- Carries a micro servo that tilts a small camera beside a projector.
- It stands out from one edge of a 6 mm acrylic bar. The bar has a notch there, 28.2 mm long and 3 mm deep, right through its thickness.
- Datum: the bar's rear face and the notch's upper end. The servo's shaft must lie 37 mm in front of that face and 28 mm down, parallel to the bar's width.
- Servo: case 23 x 12 mm with its shaft 6 mm from one end; two flange holes 28.5 mm apart, for M2 screws.
- The part itself may not stand proud of the bar's edge.
- Load: 0.18 N m at stall; camera and servo weigh 16 g.
- The camera's lead needs an anchor near the bar, so that tilting doesn't pull on its plug.
- Two a year.

The load is tiny, so the bracket can be as thin as the notch is deep: 3 mm acrylic, flush with the bar's edge. It is laser-cut, holes and all: only 1.25 mm of sheet is left between each flange hole and the servo's window, and a drill could break it out.

Its root is 28 mm long and is cemented into the notch, where it has 28 x 6 mm of face to hold on. Stall torque over that length is only 0.18 N m / 28 mm = 6 N.

The servo's window leans 35 degrees, with the long end of the case running up and back toward the root, so that the case lies over the arm of the bracket. The window is 0.6 mm over the case, and the sheet along its long sides is 2.4 mm wide at its narrowest. Two 2.4 mm holes take the flange screws.

A 3.4 mm hole, 8 mm out from the bar's front face, takes a cable tie for the camera's lead. Beyond it the lead can bend freely.

The part in FreeCAD (millimetres):

```python
"""Camera bracket, drawn from the side: x runs back, y up. The bar's rear face is at x = -3, the root's upper end at y = -58; z = 0 lies on the notch's floor."""

import FreeCAD as App
import Part
from FreeCAD import Vector

ACRYLIC, THIN = 6, 3  # sheets picked to within 0.1
CLEAR = {2: 2.4, 2.5: 2.9, 3: 3.4, 4: 4.5, 5: 5.5}
MICRO = dict(length=23, width=12, nose=6, holes=28.5, screw=2, play=0.6)
CAMERA_AXIS, CAMERA_SLOPE, BRACKET_ROOT, HEAD_TIE = (-40, -86), 35, (-86, -58), (-17, -82)
BOTH = (-1, 1)


def spot(frame, x, y):
    return frame.multVec(Vector(x, y, 0))


def case_middle(servo):
    return servo["nose"] - servo["length"] / 2


def flange_holes(servo):
    return [(case_middle(servo) + i * servo["holes"] / 2, 0) for i in BOTH]


def outline(*corners):
    """A plate through corners (x, y, radius)."""
    points = [Vector(x, y, 0) for x, y, radius in corners]
    plate = Part.Face(Part.makePolygon(points + points[:1])).extrude(Vector(0, 0, THIN))
    for x, y, radius in corners:
        if radius:
            middle = Vector(x, y, THIN / 2)
            plate = plate.makeFillet(radius, [e for e in plate.Edges if e.CenterOfMass.distanceToPoint(middle) < 0.001])
    return plate


def round_holes(d, points):
    return [Part.makeCylinder(d / 2, THIN, point) for point in points]


def servo_window(servo, frame):
    """The window and flange holes of a servo at the given placement."""
    length, width = servo["length"] + servo["play"], servo["width"] + servo["play"]
    window = Part.makeBox(length, width, THIN, Vector(case_middle(servo) - length / 2, -width / 2, 0))
    window = window.makeFillet(1, [e for e in window.Edges if e.BoundBox.ZLength > THIN / 2])
    holes = round_holes(CLEAR[servo["screw"]], [spot(frame, x, y) for x, y in flange_holes(servo)])
    return [window.transformed(frame.toMatrix())] + holes


root, face = -ACRYLIC / 2, -ACRYLIC / 2 - ACRYLIC
servo = App.Placement(Vector(*CAMERA_AXIS, 0), App.Rotation(Vector(0, 0, 1), 180 + CAMERA_SLOPE))
near_servo = lambda x, y: tuple(spot(servo, x, y))[:2]

bracket = outline((root, BRACKET_ROOT[0], 0), (root, BRACKET_ROOT[1], 0), (face - 4, BRACKET_ROOT[1], 3), (*near_servo(13, -10.5), 4), (*near_servo(13, 10.5), 4),
                  (*near_servo(-12, 10.5), 3), (face - 4, BRACKET_ROOT[0], 0))
bracket = bracket.cut(servo_window(MICRO, servo) + round_holes(CLEAR[3], [Vector(*HEAD_TIE, 0)]))

result = bracket
Part.show(result)
```
